Twelve of these pillars hold the two decks of a quadcopter apart, so 2,400 are needed a year.
- Distance between the decks: 37 mm, the same as the arm clamps that stand beside the pillars.
- Lower deck 2.5 mm thick, upper deck 2 mm. Each is held by an M3 × 8 screw on the pillar's axis.
- The upper deck comes off for service, so the pillar must be easy to hold still with a common spanner.
- Any one pillar may have to carry the whole payload of 49 N in tension.
- Outdoor use, with vibration; low mass matters.

A spanner grip and two coaxial threads point to hexagon bar. I take 5.5 mm across flats in 6061-T6, sawn, then faced, tapped and waisted in a collet, and anodised for the weather.

The screws enter 5.5 mm at the bottom and 6 mm at the top, so each end has 7 mm of full thread in a hole drilled 9 mm deep. The middle stays solid.

Only the ends need flats. The hexagon is kept for 5 mm at each end, and the 27 mm between is turned down to 5 mm round to save mass. The weakest section is where the thread runs on into this waist: π/4 × (5² − 3²) = 12.6 mm², so 49 N gives 4 MPa. The hexagon's corners are bevelled at both end faces, so they do not dig into the decks.

The part in CadQuery (millimetres):

```python
"""Standoff."""

from math import radians, sqrt, tan
import cadquery as cq

M3, M3_PITCH = 3, 0.5
DRILL_POINT = 140
TAP_DEPTH, TAP_DRILL_DEPTH = 7, 9  # blind threads
STACK_H = 37  # from the plate to where the top plate goes
STANDOFF_AF, STANDOFF_HEX_L, STANDOFF_WAIST_D, STANDOFF_END_D = 5.5, 5, 5, 5.3


def tapped_hole(d, pitch, thread=TAP_DEPTH, depth=TAP_DRILL_DEPTH):
    """A blind thread and its core hole, down from z = 0."""
    core = (d - pitch) / 2
    return (
        cq.Workplane("XZ")
        .polyline([(0, 0), (0, -depth - core / tan(radians(DRILL_POINT / 2))), (core, -depth), (core, -thread), (d / 2, -thread), (d / 2, 0)])
        .close()
        .revolve(360, (0, 0), (0, 1))
    )


corner = STANDOFF_AF / sqrt(3)
end, waist = STANDOFF_END_D / 2, STANDOFF_WAIST_D / 2
hole = tapped_hole(M3, M3_PITCH)
turning = (
    cq.Workplane("XZ")
    .polyline([(waist, STANDOFF_HEX_L), (STANDOFF_AF, STANDOFF_HEX_L), (STANDOFF_AF, STACK_H - STANDOFF_HEX_L), (waist, STACK_H - STANDOFF_HEX_L)])
    .close()
    .polyline([(end, 0), (end + 1, 0), (end + 1, 1)])
    .close()
    .polyline([(end, STACK_H), (end + 1, STACK_H - 1), (end + 1, STACK_H)])
    .close()
    .revolve(360, (0, 0), (0, 1))
)
standoff = (
    cq.Workplane("XY")
    .polygon(6, 2 * corner)
    .extrude(STACK_H)
    .cut(turning)
    .cut(hole.translate((0, 0, STACK_H)))
    .cut(hole.rotate((0, 0, 0), (1, 0, 0), 180))
)

result = standoff
```
